- Carries a tray of cartridges on a lift, and is set once so that the tray lines up with the needles. Their head runs along x on a traverse, which does the setting in x. 100 a year.
- Datum: the lift's axis, on its flat top. That top has M4 threads at (±38, ±14) and 6 mm dowels at (±38, ±38), standing 9 mm high. A skirt round it is 108 mm square.
- Setting range: 2 mm either way in y, and yaw. It must hold when clamps are loosened.
- The tray's centre lies at (0, 3). Two locating pins stand at (±78, 3), and four guide pins, 9.5 mm across, at (±91.3, 3) and (±21, 88.3). All have 6 mm press shanks, 9 mm long.
- The tray lies flat on top; nothing may stand proud except the pins.
- On the -x side, room ends at 101 mm.
- Load: 60 N. Warm oil may drip on it.

Pins and guides have to move together when the needles are found, so one plate carries all six. It is milled from 6061, 11 mm thick: more than the 9 mm of the shanks and of the dowels, which stay below the tray.

In plan it is a 108 mm square, level with the skirt, with arms only where pins stand. The side arms end at 97.3 mm, inside the 101 mm of room.

Setting works against the dowels. They stand in 10.5 mm holes, which gives 2.25 mm either way. Four M4 set screws, threaded in from the front and rear edges, bear on them. Turned in pairs they shift the plate in y; turned unevenly they yaw it. They stay in touch when the clamps are loosened.

The clamp screws pass 8.5 mm holes. Counterbores, 17 mm wide and 5.5 mm deep, sink their heads with large washers. The pins' holes are reamed in the same set-up, so their spacing doesn't depend on a second clamping.

CAD program (CadQuery, mm):

```python
"""Tray nest. Carries the tray's pins and guides. It is jacked under the needles, then clamped; the jack screws keep the setting."""

import cadquery as cq

SKIRT = 107.95
TRAY_W = 172
TRAY_L = 160
TRAY_OFF = 3  # along y: each needle enters between its cartridge's centre post and the glass
NEST_T, NEST_TRIM, NEST_ARMS, NEST_LAND = 11, 2.25, (24, 56), 6  # the nest is set to the needles in y and yaw, the traverse in x
NEST_SCREWS, NEST_DOWELS, NEST_COUNTERBORE = (76, 28), (76, 76), (17, 5.5)
TRAY_GUIDE = dict(d=9.525, h=26, cone=10)
PIN_SHANK = (6, 9)
TRAY_PIN_X = 78
GUIDE_PLAY = 0.5
REAR_GUIDE_X = 21

GUIDE_X, GUIDE_Y = ((side + TRAY_GUIDE["d"]) / 2 + GUIDE_PLAY for side in (TRAY_W, TRAY_L))
NEST_PINS = [(s * TRAY_PIN_X, TRAY_OFF) for s in (-1, 1)]
NEST_GUIDES = [(s * x, TRAY_OFF + y) for x, y in ((GUIDE_X, 0), (REAR_GUIDE_X, GUIDE_Y)) for s in (-1, 1)]


def jack_screws():
    """Bores of the nest's two front set screws, which bear on the platen's dowels."""
    return (
        cq.Workplane("XZ", origin=(0, -NEST_DOWELS[1] / 2, NEST_T / 2))
        .pushPoints([(s * NEST_DOWELS[0] / 2, 0) for s in (-1, 1)])
        .circle(4 / 2)
        .extrude((SKIRT - NEST_DOWELS[1]) / 2)
    )


side_arms = (
    cq.Workplane("XY")
    .center(0, TRAY_OFF)
    .rect(2 * (GUIDE_X + NEST_LAND), NEST_ARMS[0])
    .extrude(NEST_T)
)
rear_arm = (
    cq.Workplane("XY", origin=(0, TRAY_OFF, 0))
    .box(NEST_ARMS[1], GUIDE_Y + NEST_LAND, NEST_T, centered=(True, False, False))
)

nest = (
    cq.Workplane("XY")
    .rect(SKIRT, SKIRT)
    .extrude(NEST_T)
    .union(side_arms)
    .union(rear_arm)
    .edges("|Z")
    .fillet(7)
)
nest = (
    nest.faces(">Z")
    .workplane(origin=(0, 0, NEST_T))
    .pushPoints(NEST_PINS + NEST_GUIDES)
    .cskHole(PIN_SHANK[0], PIN_SHANK[0] + 2 * 0.3, 90)
    .rarray(*NEST_DOWELS, 2, 2)
    .hole(6 + 2 * NEST_TRIM)
    .rarray(*NEST_SCREWS, 2, 2)
    .cboreHole(4 + 2 * NEST_TRIM, *NEST_COUNTERBORE)
)

# from the front and from behind
jacks = jack_screws()
nest = nest.cut(jacks).cut(jacks.mirror("XZ"))

result = nest
```
